Power transistors under a robot joint's circuit board give off 6 W, which has to reach the aluminium plate below. From the plate's face and the joint axis, the board's underside is 15 mm up, and a soft thermal pad 2.5 mm thick lies against the hot area, which runs from 25.5 to 36.5 mm radially and 27 mm across. A brake star of 27 mm radius spins between 8.6 and 10.1 mm above the plate and must never be touched. The plate offers two M2.5 threads, 32.5 mm out and 6 mm to either side of the middle. Plan for 2,400 a year.

The pad is the bottleneck, so its area counts most. At 5 W/mK, 2.5 mm of pad over about 258 mm² drops 6 × 0.0025 / (5 × 0.000258) = 12 K, while the aluminium below drops some 2 K.

But the brake star sweeps under the inner edge of the hot area. The block therefore stands on a sole that starts at 28 mm, 1 mm outside the star, and a shelf 1.7 mm thick reaches inward over it, 0.7 mm clear. Without the shelf the pad would lose 67 mm² and run about 4 K hotter.

The block is 12.5 mm high, which leaves the pad its 2.5 mm. Two M2.5 screws sit in 5 mm counterbores with their heads 3 mm below the top, away from live copper.

It is milled from 6061-T6 flat bar: sole and step first, then turned over, faced and drilled. Tumbling takes off burrs that could pierce the pad.

CAD program (build123d, mm):

```python
"""Heat block. Leads the bridge's 6 W into the bearing plate, and so to the housing."""

from build123d import *

CLEARANCE = {2: 2.4, 2.5: 2.9, 3: 3.4, 4: 4.5, 5: 5.5, 6: 6.6, 8: 9}
BLOCK_SHELF, BLOCK_IN, BLOCK_OUT, BLOCK_L, BLOCK_H, SHELF_T = 25.5, 28, 36.5, 27, 12.5, 1.7  # heat block; the brake star passes under its shelf
BLOCK_SCREW, BLOCK_SCREWS, BLOCK_SEAT, BLOCK_COUNTERBORE = 2.5, ((32.5, -6), (32.5, 6)), 7, 5
UP = (Align.CENTER, Align.CENTER, Align.MIN)

with BuildPart() as block:
    with Locations(((BLOCK_SHELF + BLOCK_OUT) / 2, 0)):
        Box(BLOCK_OUT - BLOCK_SHELF, BLOCK_L, BLOCK_H, align=UP)
    Box(2 * BLOCK_IN, BLOCK_L, BLOCK_H - SHELF_T, align=UP, mode=Mode.SUBTRACT)
    with Locations([(*p, BLOCK_H) for p in BLOCK_SCREWS]):
        CounterBoreHole(CLEARANCE[BLOCK_SCREW] / 2, BLOCK_COUNTERBORE / 2, BLOCK_H - BLOCK_SEAT)

result = block.part
```
